Two halves of a handheld instrument's case must keep out water jets (IP65) at 0 to 40 °C. Design the seal between them; 20,000 are needed a year.

All insets are measured inward from the case's outline, in mm. With z up from the foot, its half width is 31 up to z 88.5, widening to 38.5 at z 104.5; the top is at z 201.3. The foot bows down from z 3.4 at the sides to 1.1 in the middle, where a radius of 155 rounds off a point at z 0.3. Corner radii are 11 at the foot, 14 and 16 at the neck, 7 at the top. On an inset line the foot and top radii are smaller by only 0.45 per mm of inset, and the neck's stay the same, so insets and widths grow by up to 23% round the foot and top corners.
- Front half: groove 0.6 deep, inset 1.0 to 2.6. Its inner side continues as a tongue 2.5 high.
- Rear half: flat seat, inset 1.0 to 2.4, facing the groove.
- Groove floor to seat: 1.8 at the six screws, up to 2.1 between them.
- The seal must stay in the front half while the case is turned over and closed.

The gap varies by 0.3 mm, so the seal has to be tall and soft. I make it 2.5 mm high in 30 Shore A silicone: 28% squeeze at the screws and 16% where the case bows. It is compression moulded to the outline, so it has no joint to leak.

The band is 1.05 mm thick in a room 1.6 mm wide. Squeezed 28%, it swells to about 1.05 / 0.72 = 1.46 mm and still fits.

The rear seat ends at inset 2.4, while the tongue stands at 2.6. A straight band against the tongue would hang 0.2 mm off the seat. I therefore lean the inner face away by 0.3 mm toward the rear, which leaves an edge 0.75 mm thick that lands wholly on the seat.

Twenty round pips, 0.5 mm high, stand out from the band's base. They overlap the groove's outer wall by 0.15 mm and wedge the band against the tongue during assembly. They have to be lower than the 0.6 mm groove is deep: at 0.85 mm they would stand 0.25 mm out of it, and near the screws the rear half's rim, which lies outside inset 1.0, would nip their outer 0.15 mm as the case closes. At 0.5 mm they end 0.1 mm below the groove's edge, which leaves room for the rubber that the wedging pushes up.

CAD program (build123d, mm):

```python
"""Case gasket."""

from build123d import *

HEAD, GRIP = 38.5, 31  # half widths
FOOT, TOP = 1, 201.3
NECK_LOW = 88.5
NECK_HIGH = 104.5
LIP_OUT = 2.6
REBATE = 1
GASKET_H = 2.5
GASKET_BEVEL = 0.3  # its inner face leans off the tongue, so that its whole edge lands in the rebate
PIPS, PIP_H = 20, 0.5  # they wedge the gasket in its groove, against the tongue, and end below the groove's edge, clear of the rear half's rim
UP = (Align.CENTER, Align.CENTER, Align.MIN)


def facing(y):
    """A sketch plane at depth y that looks to the front."""
    return Plane.XZ.offset(-y)


def outline(y, head, grip=None, top=None, foot=None):
    """The case's outline at depth y, drawn in by so much."""
    grip, top, foot = (head if v is None else v for v in (grip, top, foot))
    a, b, low = HEAD - head, GRIP - grip, FOOT - 0.7 + foot
    right = [(b, low + b / 10), (b, NECK_LOW + 0.22 * grip), (a, NECK_HIGH + 0.22 * head), (a, TOP - top)]
    radii = [11 - 0.45 * grip, 14, 16, 7 - 0.45 * top]
    with BuildSketch(facing(y)) as sketch:
        with BuildLine():
            FilletPolyline((0, low), *right, *((-x, z) for x, z in right[::-1]), radius=[5 * b, *radii, *radii[::-1]], close=True)
        make_face()
    return sketch.sketch.face()


def band(y, outer, inner, height):
    """A ring that follows the outline, from depth y backward."""
    return Solid.extrude(Face(outline(y, outer).outer_wire(), [outline(y, inner).outer_wire()]), (0, height, 0))


with BuildPart() as gasket:
    add(band(0, LIP_OUT - 1.05, LIP_OUT, GASKET_H))
    loft([outline(PIP_H, LIP_OUT), outline(GASKET_H, LIP_OUT - GASKET_BEVEL)], ruled=True, mode=Mode.SUBTRACT)
    rim = outline(0, REBATE + 0.6).outer_wire()
    with Locations([rim @ ((k + 0.5) / PIPS) for k in range(PIPS)]):
        Cylinder(0.75, PIP_H, rotation=(-90, 0, 0), align=UP)

result = gasket.part
```
